The gearmotor of a chip conveyor stands partly on a shelf beside the hood, and its drive chain pulls it down toward the head shaft. A prop, 200 a year, must carry that pull from the shelf's underside, 192 mm above the casing's underside, to the bearing frame's upper rail, whose top is at 124.1 mm; rail and shelf are both 40 mm wide, measured out from the hood's wall, and the chain guard's backplate lies against the rail's outer edge. With 120 N m on the head shaft the chain, at 64.8 mm radius, pulls 1.85 kN, and as it runs 51 mm outside the shelf's studs, with the motor's other studs 65 mm further in, the shelf takes 1.85 × 116/65 = 3.3 kN, 20 mm from the wall.

Without a prop, 3.3 kN at 20 mm would put 66 N m into the hood's wall. The post takes the load straight down into the rail instead. The head shaft's bearing is held there too, and the chain pulls that upward, so much of the force closes on itself within the frame.

It is a piece of 40 × 8 mm S235 flat bar, sawn to 67.9 mm, the distance from rail to shelf. The 40 mm run outward from the hood's wall. The post's middle is then 20 mm out, in line with the shelf's studs, and its outer edge stays flush with the rail, behind the guard's backplate. One long edge touches the hood and can be welded to it.

Compression is 3,300/(40 × 8) = 10 MPa, and so short a bar doesn't buckle. The section is the rails' own bar stock, so the post adds no other material to the saw.

The model, in build123d:

```python
"""Shelf post. Leads the drive chain's pull from the shelf down into the bearing frame.
Origin: middle of its upper end, on the shelf's underside, 192 above the casing's underside; the post hangs below it, and the hood's wall is at x = 20"""

import math
from build123d import *

FRAME_H = 127
COVER_H = 200
TAIL_R = FRAME_H / 2
PITCH = 38.1
TEETH = 6
HEAD_R = PITCH / 2 / math.sin(math.pi / TEETH)
TURN_R = 32  # radius on which the conveyor belt's axles turn at the tail end
LOWER_Z = TAIL_R - TURN_R
HEAD_Z = LOWER_Z + HEAD_R
RAIL_W = 40
RAIL_T = 8
GROOVE_SPAN = 76
GUIDE_H = 8
GUIDE_SPAN = GROOVE_SPAN + 1
RAIL_Z = GUIDE_SPAN / 2 + GUIDE_H + RAIL_T / 2  # from the shaft's axis
TAKE_UP_H = 2 * RAIL_Z + RAIL_T
SHELF_T = 8
HANGING = (Align.CENTER, Align.CENTER, Align.MAX)

with BuildPart() as part:
    Box(RAIL_W, RAIL_T, COVER_H - SHELF_T - HEAD_Z - TAKE_UP_H / 2, align=HANGING)

result = part.part
```
